This part is the axle of a small caster wheel under a robotic lawn mower, in wet grass and grit all season. A dealer must be able to take the wheel off with simple tools.

Measured along the axle from the outer face of one fork leg:

- The fork's other outer face is at 38 mm. Both legs have 6.1 mm holes and are about 3 mm thick at the axle.
- The nylon wheel turns on the axle between the legs. Its bore is 6.24 mm at the narrowest point, in the middle.
- The axle must not wander out to either side, and must not clamp the legs together.
- Worst load: 130 N from the wheel, at the middle.

Quantity: 30,000 a year.

A plain pin with a head at one end and a spring clip at the other holds itself in the fork and comes out once the clip is pulled. At 30,000 a year it is cold headed from wire, which forms the head without cutting it from thicker bar. Stainless 304 keeps the running surface free of rust.

The shank is 6 mm, to suit the holes. Taking the 130 N as a point load over the 35 mm between the legs' middles gives 1,140 Nmm, or 54 MPa, far below the steel's yield.

The head is 10 mm across and 2 mm thick, and can't pass the 6.1 mm hole. The groove for a standard DIN 6799 clip is 5 mm across and starts 38.3 mm from the head, so the legs keep 0.3 mm of play. Beyond the groove, 2.3 mm of full shank backs up the clip. The tip is chamfered to find the holes.

The part in CadQuery (millimetres):

```python
"""Caster axle."""

import cadquery as cq

AXLE_D, AXLE_L, AXLE_HEAD, AXLE_GROOVE = 6, 42, (10, 2), (5, 38.3, 0.75)


def turned(profile):
    """A half section (r, z), revolved about z."""
    return cq.Workplane("XZ").polyline(profile).close().revolve(360, (0, 0), (0, 1))


d = AXLE_D
length = AXLE_L
head = AXLE_HEAD
groove = AXLE_GROOVE

(r, at), top = (groove[0] / 2, groove[1]), groove[1] + groove[2]
result = turned([
    (0, -head[1]), (head[0] / 2 - 0.4, -head[1]), (head[0] / 2, 0.4 - head[1]), (head[0] / 2, 0),
    (d / 2, 0), (d / 2, at), (r, at), (r, top), (d / 2, top),
    (d / 2, length - 0.6), (d / 2 - 0.5, length), (0, length),
])
```
